- Links the pan motor to the roll motor of a camera gimbal under a drone.
- Datum: the crossing of the axes; y aft, z up.
- Pan motor, above: 20 mm flange facing down at z = 116, pilot 10 x 1.2 mm, four M2.5 threads on a 15 mm circle. A 2.5 mm stop pin stands up from the arm, 11.8 mm aft of the axis.
- Roll axis: in the y-z plane, rising 20° aft. The motor, 42 x 18 mm, has its face 109 mm from the datum and its body beyond, with four M2.5 threads on a 35 mm circle. Its 20 mm flange stands 4 mm out toward the datum.
- The next link's 2.5 mm stop pin sweeps 47° each way from the top, at radius 11.8 round the roll axis.
- Six wires pass from one motor's 7.5 mm hollow shaft to the other motor's back.
- Keep outside a 92 mm ball round the datum.
- Soft caps for 43.2 mm bores press into the arm's open ends, below the pan motor's flange and behind the roll motor.
- Load: 42 N down at the datum. Rain.
- 12,000 a year.

Any error between the two axes turns up in the survey, so I make hub, limb and motor cup as one A380 die casting and mill the seats. A bolted assembly would add joints that can shift.

The hub has a 10 mm reamed bore for the pilot and a 3 mm floor for the screws. The cup centres the roll motor in a 42.06 mm register. Its floor is 2.25 mm at the rim, so the flange stands clear, and an arc-shaped slot in it stops the other link's pin at 47°.

The limb leaves the hub at z = 107, runs aft and bends down to the cup, outside the 92 mm ball. Its section is 14 x 21 mm with walls of about 2 mm, open on the left as a channel for the wires. With 42 N at 111 mm, where the limb meets the cup, the stress is about 12 MPa, so stiffness and castability set the walls.

Slanting 8 mm holes lead the wires from both drums into the channel. Two small bosses take a cover, and the drums' open ends are 43.2 mm in bore for the caps that keep the rain out.

CAD program (build123d, mm):

```python
"""Pan arm."""

import math
from collections import namedtuple
from build123d import *

Holes = namedtuple("Holes", "places d depth start tap ream sink", defaults=(0, 0, False, 0))
UP = Vector(0, 0, 1)
FLIP = Rot(180, 0, 0)
ALONG_X = Plane.YZ.location
PITCH = {2: 0.4, 2.5: 0.45, 3: 0.5, 4: 0.7, 5: 0.8, 6: 1, 34: 2}


def tan(angle):
    return math.tan(math.radians(angle))


def heading(bearing, rise=0):
    b, r = math.radians(bearing), math.radians(rise)
    return Vector(math.cos(r) * math.cos(b), math.cos(r) * math.sin(b), math.sin(r))


def each(outer, inner):
    return [a * b for a in outer for b in inner]


def raised(places, by):
    return each(places, [Pos(0, 0, by)])


def symmetric(half):
    return [*half, *[(-x, *rest) for x, *rest in reversed(half)]]


DRAFT = 1
STOCK = 0.35
SMALL_BOSS = 5
ROLL_RISE = 20
YOKE = Rot(ROLL_RISE, 0, 0)
SERVO_D = 42
SERVO_FLANGE = 20
SERVO_STUB = 4
SERVO_PILOT = (10, 1.2)
SERVO_FIT = 0.06
CASE_CIRCLE = 35
FLANGE_CIRCLE = 15
JOINT_CLEAR = 2.7
JOINT_SINK = 5.6
DRUM_D, DRUM_BORE, CUP_FLOOR, CUP_MOUTH, CUP_REGISTER, HUB_PAD, HUB_FLOOR, HUB_MOUTH = 46, 43.2, 2.25, 26, 3, 28, -7, -21.5
STOPS = {"pan": (-92, 92), "roll": (-47, 47), "tilt": (-32, 122)}  # two degrees past the working ranges
STOP_PIN_D = 2.5
STOP_PIN_R = 11.8
PAN_SEAT, ROLL_SEAT, TILT_SEAT = 120, 109, 53.5
PAN_AT, ROLL_AT = Pos(0, 0, PAN_SEAT), Plane((0, ROLL_SEAT, 0), (-1, 0, 0), (0, 1, 0)).location
CASE_SCREWS, FLANGE_SCREWS = ([Rot(0, 0, 45 + 90 * k) * Pos(circle / 2, 0, z) * FLIP for k in range(4)] for circle, z in ((CASE_CIRCLE, -CUP_FLOOR), (FLANGE_CIRCLE, HUB_FLOOR)))
STOP_PINS = {name: Rot(0, 0, -sum(ends) / 2) * Pos(0, STOP_PIN_R, -SERVO_STUB) for name, ends in STOPS.items()}
Limb = namedtuple("Limb", "points bend at")
LIMB_W, LIMB_HALF, LIMB_R, LIMB_WALL, LIMB_SEAT, LIMB_END, LIMB_INSET = 14, 12, 2.8, 2, 9, 22.8, 8.5
WIRE_HOLE_D, WIRE_HOLE_SLANT = 8, 20  # from a drum into its limb
NECK_Z, NECK_KNEE, NECK_SHIN = PAN_SEAT + HUB_MOUTH + LIMB_INSET, 44, 33
YOKE_X, YOKE_Y = TILT_SEAT + CUP_MOUTH - LIMB_INSET, ROLL_SEAT + HUB_MOUTH + LIMB_INSET
LIMBS = {"neck": Limb([(0, NECK_Z), (NECK_KNEE, NECK_Z), *[tuple((YOKE * Pos(0, ROLL_SEAT + CUP_MOUTH - LIMB_INSET, z)).position)[1:] for z in (NECK_SHIN, 0)]], 22, ALONG_X),
         "left": Limb([(YOKE_X, 0), (YOKE_X, -YOKE_Y), (0, -YOKE_Y)], 20, FLIP), "right": Limb([(0, -YOKE_Y), (-YOKE_X, -YOKE_Y), (-YOKE_X, 0)], 20, FLIP)}
FORWARD = Plane.XZ.location


def rect(x0, x1, y0, y1):
    return [(x0, y0), (x1, y0), (x1, y1), (x0, y1)]


def centred(w, h, x=0, y=0):
    return rect(x - w / 2, x + w / 2, y - h / 2, y + h / 2)


def outline(points, r=0):
    """A closed sketch; a third number on a point rounds that corner, r rounds them all."""
    if sum(a[0] * b[1] - b[0] * a[1] for a, b in zip(points, [*points[1:], points[0]])) < 0:
        points = points[::-1]
    sketch = Face(Wire.make_polygon([p[:2] for p in points]))
    if r:
        sketch = sketch.fillet_2d(r, sketch.vertices())
    for x, y, radius in [p for p in points if len(p) == 3]:
        sketch = sketch.fillet_2d(radius, [min(sketch.vertices(), key=lambda v: math.hypot(v.X - x, v.Y - y))])
    return sketch


def prism(points, z0, z1, taper=0, r=0, at=Pos()):
    """An outline at z0, extruded to z1 and narrowing by its taper."""
    solid = Solid.extrude(outline(points, r), UP * (z1 - z0))
    if taper:
        sides = [face for face in solid.faces() if abs(face.normal_at().Z) < 0.5]
        solid = solid.draft(sides, Plane.XY, taper if z1 > z0 else -taper)
    return solid.move(at * Pos(0, 0, z0))


def turned(profile, at=Pos()):
    """A profile of (radius, z), revolved about z."""
    return Solid.revolve(outline(profile).move(FORWARD), 360, Axis.Z).move(at)


def post(d, z0, z1, taper=0, at=Pos()):
    """A round post, d across at z0 and narrowing toward z1."""
    return turned([(0, z0), (d / 2, z0), (d / 2 - abs(z1 - z0) * tan(taper), z1), (0, z1)], at)


def posts(places, d, z0, z1, taper=0):
    return [post(d, z0, z1, taper, at) for at in places]


def cut(*solids):
    add(list(solids), mode=Mode.SUBTRACT)


def cup_room(stock=0, mouth=CUP_MOUTH):
    """The inside of a motor's cup; its floor and the register that centres the motor are milled."""
    seat, wall, hole = (SERVO_D + SERVO_FIT) / 2 - stock, DRUM_BORE / 2, SERVO_FLANGE / 2 + 0.4
    return turned([(0, -3.5), (hole, -3.5), (hole + 0.1, STOCK), *([] if stock else [(hole + 0.1, 0)]), (seat, stock), (seat + stock / 7, CUP_REGISTER),
                   (wall - (mouth - CUP_REGISTER) * tan(0.6), CUP_REGISTER), (wall, mouth), (0, mouth)])


def stop_slot(joint):
    """What the stop pin sweeps in a cup's floor."""
    angle, reach = (STOPS[joint][1] - STOPS[joint][0]) / 2, STOP_PIN_R + STOP_PIN_D / 2 + 0.4
    root = heading(-angle) * (STOP_PIN_D / 2)
    ends = [root + heading(90 - angle) * r for r in (4, 2 * reach)]
    fan = symmetric([tuple(p)[:2] for p in (*ends, heading(90 - angle / 3) * 2 * reach)])
    return prism(fan, -3, 1) & post(2 * reach, -3, 1, -DRAFT)


def cup_holes(at):
    return Holes(each([at], CASE_SCREWS), JOINT_CLEAR, CUP_FLOOR + 0.5, sink=JOINT_SINK)


def cup(floor=CUP_FLOOR):
    r = DRUM_D / 2
    return turned([(0, -floor - r * tan(2.6)), (r, -floor, 1.5), (r, CUP_MOUTH), (0, CUP_MOUTH)])


def hub(stock=0):
    """A link's hub; the pad that lies on the motor's flange is milled."""
    r, pad, face = DRUM_D / 2, HUB_PAD / 2, -SERVO_STUB
    return turned([(0, face + 2.5 * stock), (pad, face + 0.8 * stock), (pad, face - 0.45), (r, face - 0.85, 1), (r, HUB_MOUTH), (0, HUB_MOUTH)])


def pan_hub_room(cast=False):
    """Its slide draws square to the roll axis and leaves a slanting pocket, which is milled round."""
    if not cast:
        return post(DRUM_BORE, HUB_MOUTH, HUB_FLOOR)
    r, shift = DRUM_BORE / 2 - STOCK, (HUB_FLOOR - HUB_MOUTH) * tan(ROLL_RISE) / 2
    with BuildPart() as pocket:
        for y, z, radius in ((0, HUB_MOUTH, r), (-shift, HUB_FLOOR - STOCK, r - shift - 0.3)):
            with BuildSketch(Plane((0, y, z), (0, 1, 0), UP)):
                Circle(radius)
        loft()
    return pocket.part


def wire_holes(*drums):
    """Each is drilled in through the mouth of a drum, at its limb's bearing."""
    places = []
    for at, mouth, bearing in drums:
        side = math.copysign(1, mouth)
        wall = heading(bearing) * (DRUM_BORE / 2) + UP * (mouth - side * (LIMB_INSET - 0.9))
        places.append(at * Plane(wall, z_dir=heading(bearing + 180, side * WIRE_HOLE_SLANT)).location)
    return Holes(places, WIRE_HOLE_D, 6.5, -2.5)


def hub_holes(at, joint):
    """The reamed bore for the flange's pilot, the four screws and the stop pin."""
    depth = 0.5 - SERVO_STUB - HUB_FLOOR
    return [Holes([at], SERVO_PILOT[0], depth + 1, SERVO_STUB, ream=True), Holes([at * STOP_PINS[joint]], STOP_PIN_D, depth),
            Holes(each(each([at], FLANGE_SCREWS), [FLIP]), JOINT_CLEAR, depth, SERVO_STUB + HUB_FLOOR)]


def limb_path(name, short=0):
    first, *bends, last = (Vector(p) for p in LIMBS[name].points)
    with BuildLine() as path:
        FilletPolyline(first + (bends[0] - first).normalized() * short, *bends, last + (bends[-1] - last).normalized() * short, radius=LIMBS[name].bend)
    return path.wire()


def along_limb(name, half, short=0):
    """Half a section, mirrored and swept along a limb."""
    path = limb_path(name, short)
    with BuildPart() as bar:
        sweep(Plane(path @ 0, UP.cross(path % 0), path % 0) * outline(symmetric(half)), path)
    return LIMBS[name].at * bar.part


def limb_bar(name):
    w, edge = LIMB_W / 2, LIMB_W / 2 - LIMB_HALF * tan(1.5)
    return along_limb(name, [(edge, -LIMB_HALF, LIMB_R), (w, 0), (edge, LIMB_HALF, LIMB_R)], 10)


def limb_screws(name):
    """Two screws hold a cover; they stand by the channel's inner wall, and the wires pass along the outer one."""
    path = limb_path(name, LIMB_END)
    return [LIMBS[name].at * Pos(path @ t + (path % t).cross(UP) * 3.2 + UP * (LIMB_SEAT + 1.2)) for t in (0.16, 0.84)]


def limb_room(name):
    """The channel for the wires, and the seat of its cover."""
    w, floor = LIMB_W / 2 - LIMB_WALL, LIMB_WALL - LIMB_HALF
    half = [(w + 0.2 - (LIMB_SEAT - floor) * tan(1.3), floor, 1), (w + 0.2, LIMB_SEAT), (LIMB_W / 2, LIMB_SEAT), (LIMB_W / 2 + 0.3, LIMB_HALF + 2)]
    path = limb_path(name)
    ends = [prism(centred(2 * LIMB_END - 0.3, 2 * LIMB_W), LIMB_HALF + 3, -LIMB_HALF, -1.5, at=LIMBS[name].at * Plane(path @ t, path % t, UP).location) for t in (0, 1)]
    return along_limb(name, half, LIMB_END - 1) - ends - posts(limb_screws(name), SMALL_BOSS, -1.2, -2 * LIMB_HALF, -DRAFT)


def limb_holes(*names):
    return Holes([at for name in names for at in limb_screws(name)], 2, 5.8, 1.2, 4.6)


def link(bodies, rooms):
    with BuildPart() as casting:
        add(bodies)
        for room in rooms:
            cut(room)
    return casting.part


def pan_arm_body(stock=0):
    """One casting from the pan motor's flange to the roll motor's cup."""
    roll = YOKE * ROLL_AT
    return link([PAN_AT * hub(stock), roll * cup(), limb_bar("neck")], [PAN_AT * pan_hub_room(stock > 0), roll * cup_room(stock), roll * stop_slot("roll"), limb_room("neck")])


def pan_arm_holes():
    return [*hub_holes(PAN_AT, "pan"), cup_holes(YOKE * ROLL_AT), limb_holes("neck"), wire_holes((PAN_AT, HUB_MOUTH, 90), (YOKE * ROLL_AT, CUP_MOUTH, 90))]


blank = pan_arm_body()
hole_sets = pan_arm_holes()

with BuildPart() as part:
    add(blank)
    for h in hole_sets:
        r = (h.d - PITCH[h.d] if h.tap else h.d) / 2
        mouth = [(h.d / 2, 1), (h.d / 2, -h.tap), (r, -h.tap)] if h.tap else [(h.sink / 2 + 1, 1), (r, r - h.sink / 2)] if h.sink else [(r, 1)]
        cut(*[turned([(0, 1), *mouth, (r, -h.depth), (0, -h.depth - 0.6 * r)], at) for at in raised(h.places, -h.start)])

result = part.part
```
